The thumb of a prosthetic hand swings on a carrier with a bearing at each end. This part is the pivot at the upper end, and it also turns the position sensor.

From the carrier's end face, outward:
- The carrier's lug is 4 mm thick, with a 3.00 mm reamed hole.
- 0 to 0.8 mm: a thrust washer for a 4 mm shaft.
- 0.9 to 4.9 mm: a sintered bush of 4.00 mm bore.
- 5 to 9 mm: the sensor's rotor, with a 4 mm hole that has a flat 1.52 mm from the axis.

The bush takes up to 35 N sideways from the thumb's grip, and up to 130 N when the closed thumb is pushed aside by hand. The swing is 95°, slow and often reversed. The pivot must never work loose or turn in the carrier, as the sensor would then read wrongly. 200 are needed a year.

Two diameters and a flat on one axis make this a small turned pin, finished in one chucking so that sensor and bearing share a centre.

The peg is 3.03 mm, for a press fit in the 3.00 mm hole, and 4 mm long, as thick as the lug. It needs no screw and cannot creep round. Its shoulder seats on the carrier's face. The journal is 3.97 mm, which leaves 0.03 mm in the bush, and runs on through the sensor to 9 mm. Over the last 4 mm a flat lies 1.5 mm from the axis, so the rotor slides on with 0.02 mm to spare there. With the 0.03 mm in its round hole, that lets it turn about 1.6° either way on the pivot, in all 3.3% of the swing.

The weakest section is the peg at the shoulder. 130 N at the bush's middle, 2.9 mm away, bends it with about 140 MPa. Plain stainless steel 303 carries that, and at this slow swing on an oil-soaked bush it needs no hardening.

CAD program (CadQuery, mm):

```python
"""Upper pivot. z runs outward along the swing axis; the carrier's end face is at z = 58."""

import cadquery as cq

PIN_D = 3
BUSH_BORE = 4
SENSOR_FLAT = 1.5
CARRIER_ENDS = (23, 58)
SENSOR_AT = 63
SENSOR_HIGH = 4


def upper_pivot_profile():
    r, peg, start, end = (BUSH_BORE - 0.03) / 2, (PIN_D + 0.03) / 2, CARRIER_ENDS[1], SENSOR_AT + SENSOR_HIGH
    return [(0, start - 4), (peg - 0.2, start - 4), (peg, start - 3.6), (peg, start), (r, start), (r, end - 0.3), (r - 0.3, end), (0, end)]


flat = (
    cq.Workplane("XY", origin=(0, 0, SENSOR_AT))
    .moveTo(SENSOR_FLAT, -3)
    .lineTo(3, -3)
    .lineTo(3, 3)
    .lineTo(SENSOR_FLAT, 3)
    .close()
    .extrude(SENSOR_HIGH)
)

result = (
    cq.Workplane("XZ")
    .polyline(upper_pivot_profile())
    .close()
    .revolve(360, (0, 0, 0), (0, 1, 0))
    .cut(flat)
)
```
